- The lower member of a side guard on a wheeled robot: it runs outside the right drive wheel and steadies the plate that holds the spray gear.
- Datum: x from the centreline, y rearward from the wheel's axle, z from the road.
- Ends: fixed to upright feet whose outer faces lie at x = 166. The feet are centred on y = -285 and y = 190, at z = 140, and are 22 mm wide.
- Middle: fixed to the inner face of a plate at x = 253, between y = -34 and 34, z = 102 to 114.
- Wheel: 250 mm across, axle at z = 125, rim out to x = 235. Its axle screw reaches x = 243.
- Load: people lift the robot by the rail above, with 180 N. This member takes up to half.
- Outdoors. 40 a year.

One bent tube can join both feet and pass outside the wheel, so no joints are needed between. I use 304 stainless, 8 mm with a 1 mm wall: it needs no paint where boots and kerbs would chip it, and it adds little weight.

Its ends lie flat along the feet at z = 140. The middle drops to z = 110 and moves out to x = 249, where it touches the plate. That leaves 10 mm to the rim and takes the tube below the axle screw.

All four bends share one radius of 24 mm and lie in one plane, so the tube is turned by half a turn at most between bends and can be checked flat on a table. Under the lift the tube takes up to 90 N near its middle. As a beam held at both feet, 475 mm apart, it sees 90 x 475 / 8 = 5340 N mm; over its section modulus of 34.4 mm³ I estimate 155 MPa, about three quarters of the yield of 205; a loaded guard has to confirm it.

The model, in CadQuery:

```python
"""Right stay. The origin is the middle of its front end, which lies at x = 170, y = -300, z = 140 on the robot; the axes run the same way."""

import cadquery as cq

RIGHT = 1
BOX_X = 163
RAIL_D, STAY_D, TUBE_R = 12, 8, 24
STAY_WALL = 1
FOOT_T = 3
RAIL_X = 247
CARRIER_X = RAIL_X + RAIL_D / 2
STAY_IN, STAY_OUT, STAY_HIGH, STAY_LOW = BOX_X + FOOT_T + STAY_D / 2, CARRIER_X - STAY_D / 2, 140, 110
STAY_FEET = (-285, 190)
STAY_PATH = [(STAY_IN, STAY_FEET[0] - 15, STAY_HIGH), (STAY_IN, STAY_FEET[0] + 22, STAY_HIGH), (STAY_OUT, -150, STAY_LOW),
             (STAY_OUT, 128, STAY_LOW), (STAY_IN, STAY_FEET[1] - 22, STAY_HIGH), (STAY_IN, STAY_FEET[1] + 15, STAY_HIGH)]


def tube_path(corners, side):
    """The corners of a bent tube on that side, from its first end."""
    x0, y0, z0 = corners[0]
    return [(side * (x - x0), y - y0, z - z0) for x, y, z in corners]


corners = tube_path(STAY_PATH, RIGHT)
d = STAY_D
wall = STAY_WALL

path = cq.Wire.makePolygon([cq.Vector(*p) for p in corners]).fillet(TUBE_R)
tube = cq.Workplane("XZ").circle(d / 2).circle(d / 2 - wall).sweep(path)

result = tube
```
